Fixed inside a 500 C stove wall of 64.4 mm inner radius by one 3 mm rivet, 8.5 mm below the rim, this piece holds a pot arm's pivot. From the rim and the rivet's radial plane, its neighbours are a rim notch 1.1 mm wide and 0.5 mm deep, 7 mm aside, a wall bead starting 16 mm down, and a 3 mm pivot pin 5.2 mm up, 59 mm from the stove's axis, with the arm's near face 5.7 mm aside and a 0.8 mm washer gap. The arm's tab, 6.7 to 7.9 mm aside, lands 5.5 mm above the pivot with the arm out and 6 degrees up, and 3.5 mm inward and 6 mm below with it in, under 17 N at 34 mm along the arm with the fire lit. A lid of 66.0 mm inner radius grips the outer edge; 60,000 are needed a year.

An L of 1 mm quarter-hard 304 stainless gives one leaf for the wall and one upright lug for the pivot, from a progressive die with one bend of 1.5 mm inside radius. The leaf is formed to the wall's curve and is 13.5 mm high, which ends it about 1 mm above the bead.

One rivet alone would let the bracket turn, so the lug's shoulder sits in the rim notch, where it also passes the pot's weight straight into the wall.

The lug's edges are the arm's stops. Its top slopes at 6 degrees to take the tab flat, and part of its inner edge runs upright to meet the tab's side squarely. The outer edge leans out to a radius of 66.3 mm at its foot, so the lid starts easily and ends 0.3 mm tight. A relief notch separates the lug's shoulder from the bend. The shoulder takes the weight 5.3 mm outside the pivot, so 17 N x (34 - 5.3) mm puts about 93 MPa on the neck of 5.6 x 1 mm beside the notch. Grade 2 titanium would save about 1.3 g a bracket, but yields at some 70 MPa at 500 C; quarter-hard 304 keeps well over 200 MPa at that heat. The notch's corners may raise the stress threefold, to some 280 MPa, so their skin may yield slightly at full load with the fire lit, but not cold, when the sheet bears some 515 MPa.

The part in FreeCAD (millimetres):

```python
"""Arm bracket, about the arm's pivot: the origin is on the pin's axis, in the wall rivet's radial plane.

X points outward from the stove's axis, 59 mm away, and Z up; the rim is at Z = -5.2.
"""

import FreeCAD as App
import Part
from FreeCAD import Vector
from math import cos, radians, sin, sqrt, tan

WALL, PAN_T = 0.6, 0.5  # sheet of the stove's wall, and of the ash pan that serves as its lid
ARM_T = 1.0  # arms with their brackets, which are of quarter-hard 304 stainless for strength at 500 C
ARM_BEND = 1.5 * ARM_T  # inside radius, ample for quarter-hard 304
RELIEF_DEPTH = 0.6
RELIEF_R = 0.5
RIVET_HOLE = 3.1
SPRING_GAP = 0.8
BOX_R = 65
WALL_RIVET_DROP = 8.5
KEY_DEPTH = 0.5
PAN_R = 66.5
LID_PINCH = 0.3  # on the radius
ARM_PIVOT_R, ARM_PIVOT_RISE, ARM_SIDE = 59, 5.2, 4.7  # from the axis, over the rim, beside the wall rivet
ARM_TILT = 6  # upward when swung out
ARM_HALF = 4.5
TAB_FROM = 3.5
TAB_BEND = ARM_T  # coined tight, so that the tab's flat lies on the lug
LUG_TOP, LUG_SIDE = ARM_HALF + TAB_BEND, ARM_SIDE + ARM_T + SPRING_GAP
LUG_R, LUG_OUT, LUG_TAPER, LUG_CORNER = 5, 6.2, 17, 0.6
STOP_H = 3  # under the rim, the inner edge runs upright so far, square to the tab
LUG_SEAT = sqrt((PAN_R - PAN_T + LID_PINCH) ** 2 - (LUG_SIDE + ARM_T) ** 2) - ARM_PIVOT_R  # the outer edge leans, to lead the lid on
LEAF_H, LEAF_CORNER, LEAF_END = 13.5, 1.4, 1.5
LEAF_FROM, LEAF_TO = 3.5, 4.5  # degrees of wall that the leaf follows, each side of its rivet
LEAF_MID = -ARM_PIVOT_RISE - WALL_RIVET_DROP
LEAF_R = BOX_R - WALL - ARM_T
LEAF_FLAT = (LUG_SIDE - ARM_BEND - (LEAF_R - ARM_BEND) * sin(radians(LEAF_FROM))) / cos(radians(LEAF_FROM))
LEAF_ROOT = (LEAF_R - ARM_BEND) * cos(radians(LEAF_FROM)) - LEAF_FLAT * sin(radians(LEAF_FROM)) - ARM_PIVOT_R


def polar(radius, angle, center):
    return center + Vector(radius * cos(radians(angle)), radius * sin(radians(angle)), 0)


def bracket_leaf():
    low = LEAF_MID - LEAF_H / 2
    axis, bend = Vector(-ARM_PIVOT_R, 0, low), Vector(LEAF_ROOT, ARM_BEND - LUG_SIDE, low)
    wall_mid, bend_mid = (LEAF_TO - LEAF_FROM) / 2, -(90 + LEAF_FROM) / 2
    inner, outer = LEAF_R, LEAF_R + ARM_T

    root_in = Vector(LEAF_ROOT, -LUG_SIDE, low)
    bend_in = polar(ARM_BEND, -LEAF_FROM, bend)
    wall_in = polar(inner, -LEAF_FROM, axis)
    end_in = polar(inner, LEAF_TO, axis)
    tip_in = polar(LEAF_END, 90 + LEAF_TO, end_in)
    root_out = Vector(LEAF_ROOT, -LUG_SIDE - ARM_T, low)
    bend_out = polar(ARM_BEND + ARM_T, -LEAF_FROM, bend)
    wall_out = polar(outer, -LEAF_FROM, axis)
    end_out = polar(outer, LEAF_TO, axis)
    tip_out = polar(LEAF_END, 90 + LEAF_TO, end_out)

    outline = [
        Part.Arc(root_in, polar(ARM_BEND, bend_mid, bend), bend_in),
        Part.LineSegment(bend_in, wall_in),
        Part.Arc(wall_in, polar(inner, wall_mid, axis), end_in),
        Part.LineSegment(end_in, tip_in),
        Part.LineSegment(tip_in, tip_out),
        Part.LineSegment(tip_out, end_out),
        Part.Arc(end_out, polar(outer, wall_mid, axis), wall_out),
        Part.LineSegment(wall_out, bend_out),
        Part.Arc(bend_out, polar(ARM_BEND + ARM_T, bend_mid, bend), root_out),
        Part.LineSegment(root_out, root_in),
    ]
    wire = Part.Wire([curve.toShape() for curve in outline])
    leaf = Part.Face(wire).extrude(Vector(0, 0, LEAF_H))
    end = max(leaf.Faces, key=lambda face: face.CenterOfMass.y)
    return leaf.makeFillet(LEAF_CORNER, [edge for edge in end.Edges if edge.BoundBox.ZLength < ARM_T])


def bracket_lug():
    low, high = LEAF_MID - LEAF_H / 2, LEAF_MID + LEAF_H / 2
    shoulder, notch = -ARM_PIVOT_RISE - KEY_DEPTH, LEAF_ROOT - RELIEF_DEPTH
    top, rise, taper = LUG_TOP / cos(radians(ARM_TILT)), tan(radians(ARM_TILT)), tan(radians(LUG_TAPER))
    crown, stop = -(TAB_FROM + (ARM_PIVOT_RISE + top) * taper) / (1 + rise * taper), -ARM_PIVOT_RISE - STOP_H
    corners = [  # x, z, radius
        (LEAF_ROOT, low, 0),
        (LEAF_ROOT, high, 0),
        (notch, high, RELIEF_R),
        (notch, shoulder, RELIEF_R),
        (LUG_SEAT, shoulder, LUG_CORNER),
        (LUG_OUT, top + LUG_OUT * rise, LUG_CORNER),
        (crown, top + crown * rise, LUG_R),
        (-TAB_FROM, -ARM_PIVOT_RISE, LUG_CORNER),
        (-TAB_FROM, stop, LUG_CORNER),
        ((stop - low) * taper - TAB_FROM, low, LUG_CORNER),
    ]
    points = [Vector(x, -LUG_SIDE, z) for x, z, _ in corners]
    lug = Part.Face(Part.makePolygon(points + points[:1])).extrude(Vector(0, -ARM_T, 0))
    for x, z, radius in corners:
        if radius:
            middle = Vector(x, -LUG_SIDE - ARM_T / 2, z)
            corner = min(lug.Edges, key=lambda edge: edge.CenterOfMass.distanceToPoint(middle))
            lug = lug.makeFillet(radius, [corner])
    return lug.cut(Part.makeCylinder(RIVET_HOLE / 2, ARM_T, Vector(0, -LUG_SIDE, 0), Vector(0, -1, 0)))


# the leaf, curved to lie on the wall
leaf = bracket_leaf()
rivet_hole = Part.makeCylinder(RIVET_HOLE / 2, LUG_OUT, Vector(0, 0, LEAF_MID), Vector(1, 0, 0))

result = leaf.cut(rivet_hole).fuse(bracket_lug()).removeSplitter()
Part.show(result)
```
